- Fixed water connection under a hose swivel. Water at up to 4 bar passes into it from a slowly turning hollow spindle.
- Datum: top of the swivel's mounting plate, on the spindle's axis; depths downward.
- Spindle nose: stainless, 11.94 across from 7 to 17, tapered to its tip at 19. Above 7 it is 14 to 15 across.
- Bearing housing: underside at 4, 52 across, with a 35.94 spigot down to 6 and four M4 threads on a 43 circle.
- A G1/4 elbow with a face seal screws in from below. Its tube axis lies 23 past its seat and must be 54 deep, to meet a valve.
- Drag must stay below 0.5 N m, so that the hose can turn it.
- 50 a year.

The seal runs on the spindle's nose, so the gland must be centred on the bearings. A 36 mm register fits over the housing's spigot, and it is turned in the same set-up as the bore and seal groove.

A 12 × 2 O-ring sits in a 15.2 groove about 13.5 mm down. On the 11.94 nose it is squeezed by 18%, and friction at a 6 mm radius stays small. A cone above the groove leads the nose in. The bore round it is 12.04, so the nose doesn't rub.

The elbow's height sets the lower end: 54 − 23 = 31 mm down, with G1/4 tapped 10 deep. The body is 26 across there.

Water pushes the gland off with only 0.4 × 113 = 45 N, so a 7 mm flange with four M4 screws on washers is ample. Acetal slides on stainless, takes up little water and cuts a clean groove.

CAD program (CadQuery, mm):

```python
"""Swivel gland."""

import cadquery as cq

G14 = 13.157  # G1/4 pipe thread, ISO 228
CLEAR = {3: 3.4, 4: 4.5, 5: 5.5, 6: 6.6}
FLANGE_D, FLANGE_PCD = 52, 43  # the bearing housing's underside and its screw circle

SWIVEL_T = 4
NECK_SPIGOT = 36
GLAND_END, GLAND_FLANGE, ORING_Z = -31, -11, -13.5

outside = [
    (12.5, GLAND_END),
    (13, GLAND_END + 0.5),
    (13, GLAND_FLANGE),
    (FLANGE_D / 2, GLAND_FLANGE),
    (FLANGE_D / 2, -SWIVEL_T),
]
inside = [
    (5.9, GLAND_END),
    (5.9, -20),
    (6.02, -20),
    (6.02, -9.5),
    (6.8, -8),
    (NECK_SPIGOT / 2, -8),
    (NECK_SPIGOT / 2, -SWIVEL_T),
]

# The turned piece
piece = (
    cq.Workplane("XZ")
    .polyline([*outside, *reversed(inside)])
    .close()
    .revolve(360, (0, 0), (0, 1))
)

# O-ring groove
groove = (
    cq.Workplane("XY", origin=(0, 0, ORING_Z - 1.3))
    .circle(7.6)
    .extrude(1.3 + 1.35)
)
piece = piece.cut(groove)

# Pipe thread in the lower end
thread = cq.Workplane("XY", origin=(0, 0, GLAND_END)).circle(G14 / 2).extrude(10)
piece = piece.cut(thread)

# Screw holes through the flange
screws = (
    cq.Workplane("XY", origin=(0, 0, -SWIVEL_T))
    .polarArray(FLANGE_PCD / 2, 45, 360, 4)
    .circle(CLEAR[4] / 2)
    .extrude(GLAND_FLANGE + SWIVEL_T)
)
result = piece.cut(screws)
```
